Eight magnets sit round the core of a servo rotor. Each has a flat back 21 mm wide and is 5 mm thick in the middle, and the crowns must lie at radius 33.5. The core conducts the flux from each magnet to its neighbours and passes 18 N m to the shaft. Please design the sheet from which this 50 mm long core is stacked.

The shaft seat is 28.04 mm in diameter. Its keyway is 4.98 wide, with the floor 11.5 from the axis and centred on one magnet. The magnets are bonded on, and should find their places round the core without a jig. Flux alternates little in the core, but the rotor's inertia should be low. Speed is 2,500 rpm. One motor's core takes 100 sheets of 0.5 mm, so 300,000 are needed a year.

At 300,000 a year, a progressive die in 0.5 mm M400-50A is the obvious route, and every feature can be punched.

The crowns at 33.5 less 5 mm of magnet put the eight flats 28.5 from the axis. Nibs 1 mm high between the flats leave 21.2 mm for each 21 mm magnet and so locate it.

The bore is 28.00, a 0.04 press on the shaft. A tooth 4.9 wide reaches in to radius 11.8 and acts as the key, so no loose key is needed. Over the stack, 18 N m press its flank with about 1,410 N on 50 × 2.0 mm, or 14 MPa.

Eight 7 mm holes on a 44 circle take about 0.12 kg out of the core. They lie between the poles, where half a magnet's flux, 10.5 mm wide, must pass. Beside each hole 10.3 mm of steel remains, so the flux density there is about that of the magnet.

The model, in CadQuery:

```python
"""Rotor lamination."""

from math import cos, radians, sin
import cadquery as cq


def polar(r, angle):
    return r * cos(radians(angle)), r * sin(radians(angle))


def circle_of(d, count, first):
    """Points evenly spaced on a pitch circle."""
    return [polar(d / 2, first + 360 * k / count) for k in range(count)]


SHEET = 0.5
POLES = 8
ROTOR_FLAT = 28.5
MAGNET_W = 21
CORE_BORE = 28
CORE_HOLES = circle_of(44, POLES, 180 / POLES)
CORE_HOLE_D = 7
KEYWAYS = {"core": (5, 72, 70, 11.5)}  # DIN 6885: width, length, station, floor


def rotor_corners():
    """Eight flats for the magnets, with a nib between each two."""
    half, points = MAGNET_W / 2 + 0.1, []
    for k in range(POLES):
        c, s = polar(1, 360 * k / POLES)
        points += [(u * c - v * s, u * s + v * c) for u, v in ((ROTOR_FLAT + 1, -half), (ROTOR_FLAT, -half), (ROTOR_FLAT, half), (ROTOR_FLAT + 1, half))]
    return points


def rotor_bore():
    width, floor = KEYWAYS["core"][0], KEYWAYS["core"][3]
    key = cq.Workplane("XY", origin=(floor + 0.3, 0, 0)).box(5, width - 0.1, SHEET, centered=(False, True, False))
    return cq.Workplane("XY").circle(CORE_BORE / 2).extrude(SHEET).cut(key)


result = (
    cq.Workplane("XY")
    .polyline(rotor_corners())
    .close()
    .pushPoints(CORE_HOLES)
    .circle(CORE_HOLE_D / 2)
    .extrude(SHEET)
    .cut(rotor_bore())
)
```
